A serving robot's hand throws 40 mm balls at about 3 m/s, and this part turns them toward the bat. Datum: centre of the thrower's bore at its front face, y along the throw, mm.

- Balls arrive along y from a 43 mm bore.
- They must leave at (41, 64, 24) in the direction (0.98, -0.22, -0.04). There a clear end ring, 50 outside and 44 inside, is joined on.
- The front face offers room from x = -37 to 58 and z = -28 to 28, with M3 threads at (-31, -21), (31, -21) and (-32, -8) in x and z, for countersunk screws 12 long that enter by 8.
- A cover with a 52 mm opening closes round it between y = 5 and 8.
- No edge may catch a ball. Stray balls and hands will knock it.
- 100 a year.

The ball has to turn by more than 100° within about 66 mm, in two bends that do not lie in one plane. A 50 mm metal tube would collapse at such a radius, and a mould could not free the curved core. Sintered PA12 gives tube and flange in one tough piece.

The bore is 44 mm: a millimetre wider than the thrower's, so the ball meets no edge going in, and equal to the end ring's. With a 3 mm wall the outside is 50 mm, which matches the ring and passes the cover's 52 mm opening.

Both bends have a 31 mm centre-line radius. That leaves 9 mm on the inside of the bore, a curve and not a corner.

The flange is 74 × 56 × 4 mm and stays within the thrower's face. The countersunk heads lie flush in it, and the 12 mm screws enter the threads by 8 mm.

CAD program (FreeCAD, mm):

```python
"""Spout. The brief's datum lies at (0, 92, 0) here; the axes run the same way."""

import math
import FreeCAD as App
import Part
from FreeCAD import Vector

Y = Vector(0, 1, 0)
BALL_WAY = 44
PIPE_D = 50
EJECTOR_L = 92
EJECTOR_H = 56
SPOUT_WAY, SPOUT_R = [(0, 92, 0), (0, 113, 0), (-4, 166, 26), (41, 156, 24)], 31
CLEARANCE = {2: 2.4, 2.5: 2.9, 3: 3.4, 3.5: 3.9, 4: 4.5, 5: 5.5, 6: 6.6, 8: 9, 10: 11}
CAP, BUTTON, SUNK, TAPPING = "ISO4762", "ISO7380", "ISO10642", "TAPPING"
HEADS = {CAP: {2: 3.8, 2.5: 4.5, 3: 5.5, 4: 7, 5: 8.5, 6: 10, 8: 13, 10: 16}, BUTTON: {3: 5.7, 4: 7.6, 5: 9.5}, SUNK: {3: 6.72}, TAPPING: {3.5: 6.6}}


class Screws:
    """A set of like screws. at: where they enter the threaded piece; way: toward their heads; grip: what they clamp."""

    def __init__(self, kind, d, grip, way, at):
        self.kind = kind
        self.d = d
        self.grip = grip
        self.way = way
        self.at = at


SPOUT_SCREWS = Screws(SUNK, 3, 4, Y, [(-31, EJECTOR_L, -21), (31, EJECTOR_L, -21), (-32, EJECTOR_L, -8)])


def rod(at, way, d, start, end):
    """A cylinder on the line through at, from start to end along way."""
    return Part.makeCylinder(d / 2, end - start, Vector(*at) + way * start, way)


def pipe(way, radius, d):
    """A round bar along the straights between the points of way, bent with one radius."""
    points = [Vector(*p) for p in way]
    edges = []
    start = points[0]
    for before, corner, after in zip(points, points[1:], points[2:]):
        d1 = (corner - before).normalize()
        d2 = (after - corner).normalize()
        half = d1.getAngle(d2) / 2
        setback = radius * math.tan(half)
        bend_start = corner - d1 * setback
        bend_end = corner + d2 * setback
        middle = corner + (d2 - d1).normalize() * (radius / math.cos(half) - radius)
        edges.append(Part.LineSegment(start, bend_start).toShape())
        edges.append(Part.Arc(bend_start, middle, bend_end).toShape())
        start = bend_end
    edges.append(Part.LineSegment(start, points[-1]).toShape())
    profile = Part.Wire([Part.makeCircle(d / 2, points[0], points[1] - points[0])])
    return Part.Wire(edges).makePipeShell([profile], True, False)


def clearance_holes(screws):
    head, hole = HEADS[screws.kind][screws.d], CLEARANCE[screws.d]
    holes = [rod(p, screws.way, hole, 0, screws.grip) for p in screws.at]
    if screws.kind == SUNK:
        holes += [Part.makeCone(head / 2, hole / 2, (head - hole) / 2, Vector(*p) + screws.way * screws.grip, screws.way * -1) for p in screws.at]
    return holes


flange = Part.makeBox(74, SPOUT_SCREWS.grip, EJECTOR_H, Vector(-74 / 2, EJECTOR_L, -EJECTOR_H / 2))
flange = flange.makeFillet(5, [e for e in flange.Edges if e.BoundBox.YLength > 1])

spout = pipe(SPOUT_WAY, SPOUT_R, PIPE_D).fuse(flange).removeSplitter()
spout = spout.cut(pipe(SPOUT_WAY, SPOUT_R, BALL_WAY))
for hole in clearance_holes(SPOUT_SCREWS):
    spout = spout.cut(hole)

result = spout.removeSplitter()
Part.show(result)
```
